Design the hinged seat of a portable toilet. It carries a 150 kg person who sits down heavily, 1,960 N in all, and passes that to the tank's deck.

Datum: the hinge axis, at mid-width.
- The deck lies 12 mm below the axis and ends 74 mm in front of it; behind that it steps down. Under the hinge, four stops for the lid, 12 and 36 mm either side of the middle, rise to 14.4 mm below the axis.
- The bowl's mouth, 244 mm wide and 251 mm long, is centred 207 mm in front. The seat's opening must be at least 200 x 200 mm.
- Two fixed 6 mm hinge pins point inward, their ends 46 mm either side of the middle. The lid's hinge cheeks start at 50.3 mm.
- The closed lid rests on the seat 11 mm above the axis. Inside it there is room 336 mm wide, reaching 372 mm forward. A cross beam in the lid, 70 to 79 mm in front of the axis, comes down to 3 mm below it.

The seat swings up 100 degrees. It is wiped with household cleaners, and used at 0 to 60 °C. 50,000 a year.

A solid seat 23 mm thick would be heavy and slow to mould, so this is a hollow shell, open below, injection-moulded in polypropylene with 3 mm walls. It measures 324 x 284 mm without its hinge tongue.

Inside stand 24 spokes, which reach down to the deck. Those at the front and sides carry the sitter. Sixteen of them, each with at least 25 mm of foot on the deck, 1.5 mm thick, give 1,960 / 600 = 3.3 MPa.

The opening is 220 x 224 mm and flares toward the top for comfort. Its edge overhangs the bowl's mouth by 12 mm or more, so drips fall inside.

A tongue 100 mm wide runs back between the lid's cheeks to the hinge. Each pin passes through the tongue's 3 mm side wall in a 6.3 mm hole, enough because the sitter's weight goes to the deck and not the hinge. Under the lid's cross beam the tongue dips to 3.5 mm below the axis, which leaves 0.5 mm clear. The tongue ends 7 mm behind the axis, so its lower corner turns at a radius of 13.9 mm and passes 0.5 mm above the lid's stops.

CAD program (CadQuery, mm):

```python
"""Seat."""

from math import radians, tan
import cadquery as cq

WALL = 3
DECK = 266
OUTLET_D = 75
BOWL = (DECK + 1, 122, 125.5, -28), (238, 118, 121, -27), (208, 104, 107, -22), (183, 72, 74, -10), (168, OUTLET_D / 2, OUTLET_D / 2, 0)
HINGE = (179, 278)
HINGE_PIN_D = 6
TONGUE_X = 50
KNUCKLE = 7
BEAM_Y = (100.5, 108.5)
BEAM_Z = 275
SEAT_TOP, SEAT_W, SEAT_L, SEAT_Y, SEAT_HOLE, SPOKES = 289, 324, 284, -44, (110, 112), 24
PLAY = 0.3


def lean(height, draft):
    return abs(height) * tan(radians(draft))


def pad(width, length, radius, z0, z1, at=(0, 0), draft=1):
    """A round-cornered block of that size at z0; it narrows toward z1."""
    sections = [
        cq.Sketch()
        .rect(width - 2 * less, length - 2 * less)
        .vertices()
        .fillet(radius - less)
        .moved(cq.Location((*at, z)))
        for z, less in ((z0, 0), (z1, lean(z1 - z0, draft)))
    ]
    return cq.Workplane("XY").placeSketch(*sections).loft(ruled=True)


def peg_x(d, x0, x1, at=(0, 0)):
    return cq.Workplane("YZ", origin=(x0, *at)).circle(d / 2).extrude(x1 - x0)


def seat_form(skin):
    top, rear = SEAT_TOP - skin, HINGE[0] + KNUCKLE
    form = (
        pad(SEAT_W - 2 * skin, SEAT_L - 2 * skin, 38 - skin, DECK, top, (0, SEAT_Y), 3)
        .union(pad(2 * (TONGUE_X - skin), rear - BEAM_Y[1] - 3 - 2 * skin, 7 - skin, DECK, top, (0, (rear + BEAM_Y[1] + 3) / 2)))
        .edges(">Z")
        .fillet(5.5 - skin)
    )
    # The hinge tongue dips under the lid's cross beam
    form = form.union(pad(2 * (TONGUE_X - skin) - 16, 36, 4, DECK, BEAM_Z - 0.5 - skin, (0, BEAM_Y[1]), 3))
    sections = [
        cq.Sketch()
        .ellipse(SEAT_HOLE[0] + wider, SEAT_HOLE[1] + wider)
        .moved(cq.Location((0, BOWL[0][3], z)))
        for z, wider in ((DECK, skin), (top - 6 + skin / 2, 0.8 + skin), (top - 2, 3.5 + skin / 2), (top + 0.5, 10))
    ]
    return form.cut(cq.Workplane("XY").placeSketch(*sections).loft(ruled=True))


room = seat_form(WALL)
# Spokes stand on the deck and carry the sitter
spoke = pad(1.5 * SEAT_W, 2, 0.8, SEAT_TOP, DECK - 1, (0, BOWL[0][3]), 0.6)
for i in range(SPOKES // 2):
    room = room.cut(spoke.rotate((0, BOWL[0][3], 0), (0, BOWL[0][3], 1), (i + 0.5) * 360 / SPOKES))

seat = seat_form(0).cut(room)
for way in (-1, 1):
    seat = seat.cut(peg_x(HINGE_PIN_D + PLAY, way * (TONGUE_X - 2 * WALL), way * (TONGUE_X + 1), HINGE))

result = seat.translate((0, -HINGE[0], -HINGE[1]))
```
